At the rear of a disinfection robot is an opening 156 mm wide and 600 mm high, with 3.5 mm corners, in a flat part of the 3 mm body skin. Behind it are the parts a depot cleans. Design the door leaf, flush with the skin.

Take the opening's centre as datum. Two concealed hinges are bonded to the leaf's inside near one long edge, 190 mm above and below the centre. Their axis lies 18 mm beyond the opening's edge and 7 mm behind the skin's outer face. A quarter-turn lock, 19 mm across with flats 16 mm apart, sits at mid-height, 27 mm from the other edge of the opening. A stop frame backs the leaf's edges, except the middle 420 mm of the hinged one.

The robot draws its air through this door: a filter 120 mm wide and 40 mm high lies behind it, centred 91 mm above the datum, and air must enter only there. Disinfectant wipes, hard use, 200 a year.

A leaf this tall and narrow, held at two hinges and one lock, must stay flat by itself. At the same 3 mm as the skin, aluminium is some 30 times stiffer than ABS, so I cut it from 5052 sheet by laser and powder-coat it white.

The leaf is 154 × 598 mm, which leaves a 1 mm gap all round, and its 2.5 mm corners follow the opening's.

On the hinged side this gap shrinks as the door swings. A square inner edge, √(19² + 4²) = 19.4 mm from the hinges' axis, would pass the skin's outer edge with only 0.1 mm to spare, and the powder coat would use that up. So this inner edge has a 1.5 mm chamfer over its whole length, milled before coating; it leaves 0.5 mm bare and 0.4 mm coated.

Air enters through four level slots, 110 × 6 mm, 10 mm apart. Together they cover 110 × 36 mm, inside the filter's 120 × 40 mm, so air that enters has to pass the foam. Their open area is about 2,600 mm².

The lock's hole has the same two flats as its barrel, with 0.2 mm of play on each side, so the barrel cannot turn with the key. The hinges need no holes, and the outside stays smooth for wiping.

The model, in OpenSCAD:

```openscad
// Service door, drawn from the middle of the opening's hinged edge: x runs toward the lock, y up,
// and z = 0 is the leaf's inner face. DOOR_Z and FILTER_Z are heights above the floor.

$fn = 96;

WALL = 3;
BOND = 0.2;
ROUTED_R = 3.5;
DOOR_W = 156;
DOOR_H = 600;
DOOR_Z = 672;
VENT = [110, 6];
VENT_PITCH = 10;
VENTS = 4;
LAMP_TOP = 1064;
LAMP_BLOCK_T = 12;
PLATE_T = 3;
TOP_Z = LAMP_TOP + LAMP_BLOCK_T;
DOOR_GAP = 1;
EDGE_CHAMFER = 1.5;
LOCK_BACK = 27;
LOCK_D = 19;
LOCK_FLATS = 16;
TRAVEL = 300;
CARRIAGE_T = 10;
BUFFER_T = 8;
BUSHING_L = 57;
PILOT = 6;
MAST_Z = TOP_Z - BUFFER_T;
CARRIAGE_Z = MAST_Z - CARRIAGE_T;
SHELF_TOP = CARRIAGE_Z + PILOT - BUSHING_L - TRAVEL - BUFFER_T;
SHELF_Z = SHELF_TOP - PLATE_T;
GASKET_T = 2;
FAN_H = 38;
INTAKE_Z = SHELF_Z + GASKET_T + FAN_H;
INTAKE_H = 54;
FILTER_Z = INTAKE_Z + INTAKE_H / 2;

module rounded_rectangle(size, r) {
    offset(r = r)
        offset(delta = -r)
            square(size, center = true);
}

module slot(size) {
    hull()
        for (side = [-1, 1])
            translate([side * (size[0] - size[1]) / 2, 0])
                circle(d = size[1]);
}

module door_leaf(across, along) {
    difference() {
        translate([across / 2, 0])
            rounded_rectangle([across - 2 * DOOR_GAP, along - 2 * DOOR_GAP], ROUTED_R - DOOR_GAP);
        // the cam lock's double-D hole, 19 x 16
        translate([across - LOCK_BACK, 0])
            intersection() {
                circle(LOCK_D / 2 + BOND);
                square([2 * LOCK_D, LOCK_FLATS + 2 * BOND], center = true);
            }
    }
}

module door() {
    difference() {
        linear_extrude(WALL)
            difference() {
                door_leaf(DOOR_W, DOOR_H);
                translate([DOOR_W / 2, FILTER_Z - DOOR_Z])
                    for (i = [0 : VENTS - 1])
                        translate([0, (i - (VENTS - 1) / 2) * VENT_PITCH])
                            slot(VENT);
            }
        // the hinged edge's inner chamfer, which clears the skin as the door swings
        rotate([90, 0, 0])
            linear_extrude(DOOR_H, center = true)
                polygon([
                    [0, -1],
                    [DOOR_GAP + EDGE_CHAMFER + 1, -1],
                    [0, DOOR_GAP + EDGE_CHAMFER]
                ]);
    }
}

door();
```
